We need 1,500 clamping nuts a year for an ER20 tapping chuck (ISO 15488), tightened to 35 Nm with a 30 mm spanner. From the nut's front face backward: a sealing disc lies flush in it, 14.9 mm across for 0.9 mm and then 16.9 mm to a depth of 2.1 mm, with a 17 x 1 mm O-ring round its rim; the collet starts at 2.3 mm, with a 30 degree cone and a 21 mm head, and has a groove 17.4 mm across from 7.1 to 9.9 mm; the holder's M25x1.5 thread starts at 13.5 mm, and a plain 25 mm collar follows at 27 mm. Unscrewing must pull the collet out. With plain collets and no disc, the nut must travel 4.4 mm further on. Coolant at 80 bar acts behind the disc.

Seat and lip rub on a hard collet at every change, so the nut is 16MnCr5, turned from bar and case hardened there, with the 30 degree seat ground. The outside is 34 mm with six flats at 30 mm.

To pull the collet I leave a lip 1.2 mm thick with a 20.8 mm opening, set 0.75 mm off centre. On one side it reaches 0.85 mm under the 21 mm head; on the other it clears, so the collet hooks in at a tilt and clicks home. A 23.4 mm recess ahead of the lip gives the head room and lets the seat's grinding run out.

The front bore steps from 15 to 17 mm, so coolant presses the disc against solid steel. The last 1.5 mm at the rear opens to 25.4 mm and passes over the holder's collar, which gives the 4.4 mm of extra travel.

CAD program (OpenSCAD, mm):

```openscad
// Nut.

$fn = 96;

EDGE = 0.4;  // edge break
CHAMFER = 0.6;
ROOT_R = 0.5;  // root radius of grooves in hardened pieces
NOSE_AT = 82;
THREAD_D = 25;
GAUGE_L = 95.5;
NUT_D = 34;
NUT_L = 24;
NUT_FLATS = 30;
NUT_FLATS_L = 15.5;
NUT_CONE = 5.8;
NUT_THREAD_END = 12;
NUT_RELIEF_D = 26;
SKIRT_D = 25.4;  // passes over the holder's collar, for the 4.4 that closes a collet by 1
SKIRT_L = 1.5;
LIP_AT = 7.8;  // off-centre extractor lip; the collet's head springs past it
LIP_W = 1.2;
LIP_D = 20.8;
LIP_OFFSET = 0.75;
RECESS_D = 23.4;  // room for the collet's head; the seat runs out into it
RECESS_W = 2.1;
COLLET_D = 21;
HEAD_L = 4.8;
HEAD_LAND = 0.5;
HEAD_ANGLE = 30;
COLLET_GAUGE = 11.2;
DISC_D = 17;
DISC_HUB_D = 15;
DISC_HUB_L = 0.9;
DISC_GLAND = 0.8;
DISC_GLAND_W = 1.2;
COLLET_AT = NOSE_AT + COLLET_GAUGE;
RIM_SEAL_AT = DISC_HUB_L + DISC_GLAND_W / 2;
NEAR = 270;
eps = 0.01;

// The collet's 30 degree cone, z from its front.
function head_d(z) = COLLET_D - 2 * (z + HEAD_L - HEAD_LAND) * tan(HEAD_ANGLE);

// The nut's 30 degree seat, at diameter d.
function seat_z(d) = COLLET_AT - GAUGE_L - (d - head_d(0)) / 2 / tan(HEAD_ANGLE);

function seat_d(z) = head_d(z + GAUGE_L - COLLET_AT);

// Section given as (diameter, z) corners.
module section(corners) {
    polygon([for (c = corners) [c[0] / 2, c[1]]]);
}

// Section of a groove or bore with its floor at diameter d, from z onward.
module recess(d, z, width, root = 0) {
    translate([0, z])
        if (root > 0)
            hull() {
                square([d / 2 - root, width]);
                for (y = [root, width - root])
                    translate([d / 2 - root, y]) circle(root);
            }
        else
            square([d / 2, width]);
}

module body() {
    rotate_extrude()
        section([[0, -NUT_L], [NUT_D - 2 * CHAMFER, -NUT_L], [NUT_D, -NUT_L + CHAMFER],
                 [NUT_D, -NUT_CONE], [NUT_D - 2 * NUT_CONE, 0], [0, 0]]);
}

// stepped bore for the disc with its gland, seat for the collet, recess, thread with its relief and skirt
module bore() {
    seat_end = RECESS_W - LIP_AT;
    rotate_extrude() {
        section([[0, eps], [DISC_HUB_D, eps], [DISC_HUB_D, -DISC_HUB_L], [DISC_D, -DISC_HUB_L],
                 [DISC_D, seat_z(DISC_D)], [seat_d(seat_end), seat_end],
                 [seat_d(seat_end), seat_end - eps], [0, seat_end - eps]]);
        recess(DISC_D + 2 * DISC_GLAND, -RIM_SEAL_AT - DISC_GLAND_W / 2, DISC_GLAND_W);
        recess(RECESS_D, -LIP_AT, RECESS_W, ROOT_R);
    }
    rotate_extrude() {
        recess(NUT_RELIEF_D, -NUT_THREAD_END, NUT_THREAD_END - LIP_AT - LIP_W, ROOT_R);
        recess(THREAD_D, -NUT_L - eps, NUT_L - NUT_THREAD_END + 2 * eps);
        recess(SKIRT_D, -NUT_L - eps, SKIRT_L + eps);
    }
}

module lip_hole() {
    lip_end = -LIP_AT - LIP_W;
    translate([LIP_OFFSET, 0, 0])
        rotate_extrude()
            section([[0, lip_end - eps], [LIP_D + 2 * (EDGE + eps), lip_end - eps],
                     [LIP_D, lip_end + EDGE], [LIP_D, -LIP_AT + eps], [0, -LIP_AT + eps]]);
}

// six flats with a 45 degree run-out
module flats() {
    rise = (NUT_D - NUT_FLATS) / 2 + 1;
    for (k = [0:5])
        rotate([0, 0, NEAR + 60 * k])
            rotate([90, 0, 0])
                linear_extrude(NUT_D, center = true)
                    polygon([[NUT_FLATS / 2, 0], [NUT_FLATS / 2, -NUT_FLATS_L],
                             [NUT_FLATS / 2 + rise, -NUT_FLATS_L - rise], [NUT_FLATS / 2 + rise, 0]]);
}

difference() {
    body();
    bore();
    lip_hole();
    flats();
}
```
